The flat end of the toy's AA cell needs a contact that presses the cell against the other one and carries 0.8 A.

Measure from the compartment's end wall, toward the cell, and down from its ceiling. The cell's end is at 1.7 for a cell of 50.3, and at 2.8 for the shortest, 49.2. The cell's axis is 12 below the ceiling, and its side leaves 4.9 free there. Two plastic pegs, 1.8 thick, hang from the ceiling at 4 and 8.5. The child pushes the cell in from below, so nothing may snag it.

A lead is soldered to the contact before it is fitted. Leaking cells and damp are to be expected. One per toy, so 50,000 yearly.

Only 1.7 mm is free behind the cell, too little for a coil spring, so I use a leaf that hangs down beside the cell's end.

It is a strip of spring steel, 5.5 x 0.3, stamped and bent, then nickel plated against corrosion. A 13 mm foot lies under the ceiling with two 1.9 holes for the pegs, which are staked over it. The strip then turns down through a 1.8 inside radius and leans about 7° toward the cell over 11.8. The last 3 leans 45° the other way, to lead in a cell pushed up from below.

The tip is that long and steep because the leaf stands further out with no cell in. A tip of 1.8 at 25° would then end at 2.7, and a cell of 50.3 pushed straight up, whose end is at 1.7, would catch on it by 1 mm. This one ends at 1.1, so the cell passes its end by 0.6 and pushes the leaf aside. With a cell in, the tip reaches 1.2 past the face of the end wall. I therefore ask the compartment's designer for an opening through that wall, 7 wide and from 15.5 below the ceiling down.

I draw it as a cell holds it. It is formed 7.5° further, which puts its free crest at 3.3, so it still presses the shortest cell at 2.8. That is 1.6 of deflection. Over a lever of about 13 it gives some 5.6 N and nearly 900 MPa, which is why the strip is spring steel.

CAD program (CadQuery, mm):

```python
"""Minus contact."""

import math
import cadquery as cq

CELL_L = 50.3
CELL_PLUS_Y = -75.35
STRIP_T, STRIP_R, STRIP_W = 0.3, 1.8, 5.5     # cell contacts
STAKES, STAKE_D = (4, 8.5), 1.8               # from the end wall
CONTACT_FOOT_L = 13
MINUS_Y = -23.35
LEAF_L, LEAF_TIP_L, LEAF_TIP_ANGLE = 11.8, 3, 45   # the tip swings into an opening in the end wall


def polar(radius, degrees):
    return radius * math.cos(math.radians(degrees)), radius * math.sin(math.radians(degrees))


def leaf_rise(angle):
    """How far the minus contact's crest stands off the back of its root."""
    outer, tilt = STRIP_R + STRIP_T, math.radians(angle)
    return outer * (1 - math.cos(tilt)) + STRIP_T * math.cos(tilt) + LEAF_L * math.sin(tilt) + outer * (1 - math.cos(tilt))


LEAF_ANGLE = min((k / 20 for k in range(400)), key=lambda a: abs(leaf_rise(a) - (MINUS_Y - CELL_PLUS_Y - CELL_L)))
MINUS_BENDS = [(90 + LEAF_ANGLE, LEAF_L), (-LEAF_ANGLE - LEAF_TIP_ANGLE, LEAF_TIP_L)]


def centre_line(bends):
    """Points (x, z, heading) along the strip: both ends of each straight, and the middle of each bend."""
    middle_r = STRIP_R + STRIP_T / 2
    x, z, heading = -STRIP_R - STRIP_T, STRIP_T / 2, 0
    stations = [(-CONTACT_FOOT_L, z, heading), (x, z, heading)]
    for angle, straight in bends:
        r = math.copysign(middle_r, angle)
        dx, dz = polar(r, heading + 90)
        cx, cz = x + dx, z + dz
        for turn in (angle / 2, angle):
            dx, dz = polar(r, heading + turn - 90)
            stations.append((cx + dx, cz + dz, heading + turn))
        x, z, heading = stations[-1]
        dx, dz = polar(straight, heading)
        x, z = x + dx, z + dz
        stations.append((x, z, heading))
    return stations


def beside(stations, distance):
    """The stations' points, moved to the left of the heading."""
    points = []
    for x, z, heading in stations:
        dx, dz = polar(distance, heading + 90)
        points.append((x + dx, z + dz))
    return points


def contact(bends):
    """Drawn upside down: z = 0 is the ceiling, and +z runs down from it; x = 0 is the end wall, and the cell lies toward -x.
    The foot lies on z = 0 and runs toward the first bend along +x."""
    stations = centre_line(bends)
    inner = beside(stations, STRIP_T / 2)
    outer = beside(stations, -STRIP_T / 2)[::-1]

    profile = cq.Workplane("XZ").moveTo(*inner[0])
    for side in (inner, outer):
        if side is outer:
            profile = profile.lineTo(*side[0])
        profile = profile.lineTo(*side[1])
        for k in range(1, len(side) - 1, 3):
            profile = profile.threePointArc(side[k + 1], side[k + 2]).lineTo(*side[k + 3])
    strip = profile.close().extrude(STRIP_W / 2, both=True)

    holes = (
        cq.Workplane("XY")
        .pushPoints([(-s, 0) for s in STAKES])
        .circle(STAKE_D / 2 + 0.05)
        .extrude(1.5 * STRIP_T, both=True)
    )
    return strip.cut(holes)


result = contact(MINUS_BENDS)
```
